In each of two planetary stages, the end of a small sun gear needs something to run against. The sun is 9.1 mm across its tips with a 5.3 mm bore, and a 5 mm tube passes through it. Three planet pins of 4 mm stand round it on a 24 mm circle.

One piece has to serve both places. In the first, the gap between carrier and sun is 0.3 mm and must keep 0.1 of float; the carrier there has a 17.5 mm opening in its middle, with the end of an 8 mm boss 0.1 mm below its face. In the second the gap is 0.4 mm, and a 5.4 mm collar on each pin rests on the piece. The planets also run beside it, on bearings of 8 or 10 mm outside.

The teeth are straight, so thrust is small, but the rubbing speed reaches 4,500 rpm. It is greased. We need 4,000 a year, and it may not wander off centre.

A plain washer would have only the tube to centre it and would rub there, so this one reaches out to the planet pins. Three eyes with 4.1 mm holes sit on the pins, which centres it, stops it turning and keeps it captive with no fastening.

It is 0.2 mm thick, which leaves the required 0.1 mm of float in the tighter gap. At that thickness it needs to be hard and springy, so it is laser-cut from hardened spring-steel strip and polished; the polish removes the burr that would otherwise scrape the sun.

The centre is a 10 mm disc with a 5.3 mm hole, so it covers the whole end of the sun. If the sun pushes it over the opening, it bends 0.1 mm and then rests on the boss. The eyes are 10 mm too and give the planets on the 8 mm bearings a face to run against. Arms 6 mm wide join them.

The part in CadQuery (millimetres):

```python
"""Sun shim. A thrust plate for the end of a sun. Its three eyes sit on the planet pins, so it is centred and captive."""

import math
import cadquery as cq

TUBE_WAY_D = 5.3
MODULE = 0.4
SUN_TEETH = 20
PLANET_TEETH = 40
PLANETS = 3
ORBIT = MODULE * (SUN_TEETH + PLANET_TEETH) / 2
WASHER_ID, WASHER_OD, WASHER_T, SHIM_ARM_W = 4.1, 10, 0.2, 6


def polar(r, angle):
    return r * math.cos(math.radians(angle)), r * math.sin(math.radians(angle))


def circle_of(pcd, count, angle=0):
    return [polar(pcd / 2, angle + k * 360 / count) for k in range(count)]


SPIDER_PIN_AT = circle_of(2 * ORBIT, PLANETS)

eyes = (
    cq.Workplane("XY")
    .pushPoints([(0, 0), *SPIDER_PIN_AT])
    .circle(WASHER_OD / 2)
    .extrude(WASHER_T)
)

shim = (
    cq.Workplane("XY")
    .polarArray(ORBIT / 2, 0, 360, PLANETS)
    .box(ORBIT, SHIM_ARM_W, WASHER_T, centered=(True, True, False))
    .union(eyes)
    .faces(">Z")
    .workplane(origin=(0, 0, WASHER_T))
    .hole(TUBE_WAY_D)
    .pushPoints(SPIDER_PIN_AT)
    .hole(WASHER_ID)
)

result = shim
```
